- Covers three AA cells in a toy robot's back; a child must not get it open without a tool.
- Datum: bay centre on the door's seat; x along the cells, z up, depth into the bay. Millimetres.
- Bay opening 54.3 along x by 43.8. Kerbs 2 high stand along the long sides, faces at z 22.15 and -22.15.
- Cells 14.3 across, 14.6 apart, the middle one at z 0; their tops lie 0.4 below the seat.
- Shell wall 1.7 thick, with a slot from x -32.35 to -29.25, 16.4 wide, centred at z 4.4.
- Pilot hole for a 2.2 tapping screw at (31.75, 4.4), with a recess for a washer that keeps the screw on the door.
- Pull test: 70 N on any edge that can be gripped.
- 100,000 a year.

What opens a door like this is bowing: pull the middle up and the hook slides out. The plate is therefore 2 mm thick with four ribs underneath. Two stand 4.3 deep in the valleys between the cells, and two 2.9 deep along the edges. I estimate a bow of 1.5 mm under 70 N, to be tested.

The plate is 56.7 by 43.8 and lies between the kerbs with 0.25 each side, so no fingernail gets under its long edges. At one end a hook 16 wide reaches 1.3 under the shell wall, with 0.1 of clearance. At the other an ear carries a 2.5 hole for the screw.

To engage the hook, the door is set down and slid 1.5 mm. The ribs are 1.9 mm shorter than the bay, or they would strike its end.

It is an ABS injection moulding, with 1.1 mm ribs so that the outside shows no sinks.

The model, in CadQuery:

```python
"""Robot door.

The origin is the brief's datum and x is the brief's x, but y points down and z out of the bay: the brief's z 4.4 is y -4.4 here.
The bay's z, face and ear_z are places in the whole robot; only the difference of ear_z and z, 4.4, shapes the door.
"""

import cadquery as cq

WALL = 1.7
PLAY = 0.2  # between moulded pieces that move
CLEAR_D = 2.5
CELL_GAP = 0.3
DOOR_T, DOOR_LAP, DOOR_EAR, EAR_W, HOOK_W, HOOK_TOE = 2, 1.2, 4.6, 14, 16, 1.4
DOOR_RIB = 1.1
DOOR_RIB_HIGH = (0.3, 0.2)

# three IEC LR6 cells
cell_d = 14.3
cell_l = 50.3
room = 2  # at each end of a cell: a little less than a contact's knee stands out
z = 194.6  # of the middle cell
ear_z = 199  # of the door's hook and screw

pitch = cell_d + CELL_GAP
half = cell_l / 2 + room
screw = (half + DOOR_EAR, z - ear_z)
hook = -half - 5.1

reach, slide = half + DOOR_LAP, HOOK_TOE + 0.1

plate = (
    cq.Workplane("XY")
    .box(2 * reach, 3 * pitch, DOOR_T, centered=(True, True, False))
    .edges("|Z")
    .fillet(1)
)
hook_plate = (
    cq.Workplane("XY", origin=(hook, z - ear_z, 0))
    .box(6, HOOK_W, DOOR_T, centered=(False, True, False))
)
ear = (
    cq.Workplane("XY", origin=(reach, z - ear_z, 0))
    .box(2 * (screw[0] + 3 - reach), EAR_W, DOOR_T, centered=(True, True, False))
    .edges("|Z")
    .fillet(3)
)
plate = plate.union(hook_plate).union(ear)

for apart, high in zip((pitch, 3 * pitch - DOOR_RIB - PLAY), DOOR_RIB_HIGH):
    ribs = (
        cq.Workplane("XY")
        .pushPoints([(-slide / 2, -apart / 2), (-slide / 2, apart / 2)])
        .rect(2 * (half - PLAY) - slide, DOOR_RIB)
        .extrude(-high * cell_d, taper=0.7)
    )
    plate = plate.union(ribs)

hook_toe = (
    cq.Workplane("XZ", origin=(0, z - ear_z, 0))
    .polyline([
        (hook, 0),
        (hook, -WALL - 0.1),
        (hook - HOOK_TOE, -WALL - 0.1),
        (hook - HOOK_TOE, -WALL - 1.2),
        (hook + 1.3, -WALL - 1.2),
        (hook + 1.3, 0),
    ])
    .close()
    .extrude(HOOK_W / 2, both=True)
)
screw_hole = (
    cq.Workplane("XY", origin=(screw[0], screw[1], -1))
    .circle(CLEAR_D / 2)
    .extrude(DOOR_T + 2)
)

result = plate.union(hook_toe).cut(screw_hole)
```
